Design the outrigger that stops a 1.1 kg combat robot from being rolled over. It swings on an upright pivot at each side of the robot, and one shape should serve both sides.

Datum: the pivot axis. The pivot bush is 3.95 mm in diameter and accepts an arm 4 mm thick; its flange and screw head take the arm's moment, so the bore must be slack. Open, the arm points outward and 5.5 degrees forward, and reaches 130 mm. It folds rearward.

An M3 screw carried by the arm, 9.7 mm forward of the pivot, must then strike a straight edge that runs fore and aft 4.5 mm inboard of the pivot. A rubber band hooks on the same screw. The tip carries 4 N upward, or 8 N in a shock, and the arm must spring back. Make two a year.

The arm may bend but must not stay bent, so I choose polycarbonate, milled from 4 mm sheet. Pivot and heel holes are made in the same set-up. The shape is flat and alike on both faces, so it turns over for the other side.

It tapers from a 6.5 mm radius at the pivot to 4.6 mm at the tip. The heel puts the stop screw 9.7 mm forward and 3 mm inboard: the screw's 1.5 mm radius then meets the edge at 4.5 mm. A web runs from the heel 45 mm out along the arm.

At the pivot that web leaves about 15 mm of width beside the hole. A shock gives 8 x 130 / (15 x 4² / 6) = 26 MPa, under half the plastic's yield.

The pivot bore is 4.1 mm, slack on its bush. The heel's 4 mm hole takes a heat-set M3 insert, because a thread in the plastic would wear under the stop's blows. The tip has a 3.2 mm hole.

The model, in build123d:

```python
"""Side arm."""

import math
from build123d import *

def polar(centre, radius, angle):
    return centre[0] + radius * math.cos(math.radians(angle)), centre[1] + radius * math.sin(math.radians(angle))


def bearing_to(a, b):
    return math.degrees(math.atan2(b[1] - a[1], b[0] - a[0]))


M3 = 3
M3_CLEAR = 3.2
BRACKET_BAR = 6
PIVOT_V = 10.5
ARM_T, ARM_L, ARM_ROOT_R, ARM_TIP_R, ARM_SWEEP = 4, 130, 6.5, 4.6, 5.5
HEEL, HEEL_R = (-9.7, BRACKET_BAR + M3 / 2 - PIVOT_V), 3.8
ARM_PIVOT_D = 4.1
INSERT_HOLE_D = 4  # for a heat-set M3 insert in the heel


def web(a, ra, b, rb):
    """Two circles and the tangents between them."""
    way, lean = bearing_to(a, b), math.degrees(math.acos((ra - rb) / math.dist(a, b)))
    a1, a2, b1, b2 = polar(a, ra, way + lean), polar(a, ra, way - lean), polar(b, rb, way + lean), polar(b, rb, way - lean)
    return Face(Wire([Edge.make_three_point_arc(a1, polar(a, -ra, way), a2), Edge.make_line(a2, b2), Edge.make_three_point_arc(b2, polar(b, rb, way), b1), Edge.make_line(b1, a1)]))


def holes(d, *places):
    with BuildSketch() as sketch:
        with Locations(*places):
            Circle(d / 2)
    return sketch.sketch


ARM_TIP = polar((0, 0), ARM_L, 90 + ARM_SWEEP)

with BuildPart() as arm:
    with BuildSketch() as sketch:
        add(web((0, 0), ARM_ROOT_R, ARM_TIP, ARM_TIP_R))
        add(web(HEEL, HEEL_R, polar((0, 0), 45, 90 + ARM_SWEEP), ARM_TIP_R))
        add(web((0, 0), ARM_ROOT_R, HEEL, HEEL_R))
        Polygon((0, 0), polar((0, 0), 45, 90 + ARM_SWEEP), HEEL, align=None)
        Circle(ARM_PIVOT_D / 2, mode=Mode.SUBTRACT)
        add(holes(INSERT_HOLE_D, HEEL), mode=Mode.SUBTRACT)
        add(holes(M3_CLEAR, ARM_TIP), mode=Mode.SUBTRACT)
    extrude(amount=ARM_T / 2, both=True)

result = arm.part
```
